This wall closes the right end of a rinse sump, 300 mm wide between the tank's front and back plates and filled 300 mm deep with solvent of 1.3 kg/l at up to 55 °C; it stands on the floor plate, and outside it lies a condensate trough, up to 536 mm above the sump's floor, that must not spill inward. Given as distance behind the wall's middle and height above the floor, it takes 26.9 mm spigots for the pump's suction (-32, 25), the filtered return (-115, 250) and a level switch (112, 240), 17.9 mm spigots for a temperature probe (-115, 130) and a vapour switch (-132, 500), and 16 mm cooling tubes at (134, 80) and (134, 180). A basket 170 mm wide is lowered through the middle, and 20 tanks are built a year.

The wall holds back the rinse liquid and carries everything that enters the sump from this end.

It is one flat plate of 2 mm 304, 300 mm wide and 555 mm high. That puts its top edge 19 mm above the highest part of the trough, so condensate runs to its outlet and not over the edge.

At the floor the liquid presses with 1,300 x 9.81 x 0.3 = 3,800 Pa. A strip held at both sides then sees 0.0038 x 300² / 12 = 29 N mm per mm of height, or 43 N/mm² in 2 mm sheet.

The holes are 27, 18 and 16.1 mm, each 0.1 mm over its spigot or tube, so that parts sit true for welding. Sensors and cooling tubes that reach inward have their centres at least 112 mm from the middle, clear of the basket's 85 mm. The suction may lie nearer the middle, as nothing of it stands in the sump.

A laser cuts outline and holes in one go, which keeps them in place to each other. The wall is passivated with the welded tank.

The model, in build123d:

```python
"""Rinse end wall, seen from outside the tank.

x runs to the back from the wall's middle, and z points out of the tank from the wall's inner face.
y is the height over the shop floor: the sump's floor lies at y = 250, so take 250 off for heights above it.
"""

from build123d import *

SPIGOT_PLAY = 0.1
TANK_T = 2
TANK_W = 300
SUMP_Z = 250
LIP_Z = 805
COIL_D = 16
RINSE_COIL_Y = 134
RINSE_COIL_Z = (330, 430)
HALF_SPIGOT = 27
QUARTER_SPIGOT = 18
RINSE_LEVEL_AT, RINSE_PROBE_AT = (112, 490), (-115, 380)
SUCTION_AT, FILTERED_AT = (-32, 275), (-115, 500)
VAPOUR_SWITCH_AT = (-132, 750)


def rod(d, z0, z1, places=((0, 0),), plane=Plane.XY, mode=Mode.ADD):
    """Round bosses from z0 to z1 over the plane."""
    with BuildSketch(plane.offset(z0), mode=Mode.PRIVATE) as section:
        with Locations(*places):
            Circle(d / 2)
    extrude(section.sketch, z1 - z0, mode=mode)


def bore(d, z0, z1, places=((0, 0),), plane=Plane.XY):
    rod(d, z0, z1, places, plane, Mode.SUBTRACT)


def block(length, width, z0, z1, places=((0, 0),), radius=0, plane=Plane.XY, mode=Mode.ADD):
    """Rectangular pads from z0 to z1 over the plane."""
    with BuildSketch(plane.offset(z0), mode=Mode.PRIVATE) as section:
        with Locations(*places):
            RectangleRounded(length, width, radius) if radius else Rectangle(length, width)
    extrude(section.sketch, z1 - z0, mode=mode)


with BuildPart() as plate:
    block(TANK_W, LIP_Z - SUMP_Z, 0, TANK_T, [(0, (LIP_Z + SUMP_Z) / 2)])
    bore(HALF_SPIGOT, 0, TANK_T, [SUCTION_AT, FILTERED_AT, RINSE_LEVEL_AT])
    bore(QUARTER_SPIGOT, 0, TANK_T, [RINSE_PROBE_AT, VAPOUR_SWITCH_AT])
    bore(COIL_D + SPIGOT_PLAY, 0, TANK_T, [(RINSE_COIL_Y, z) for z in RINSE_COIL_Z])

result = plate.part
```
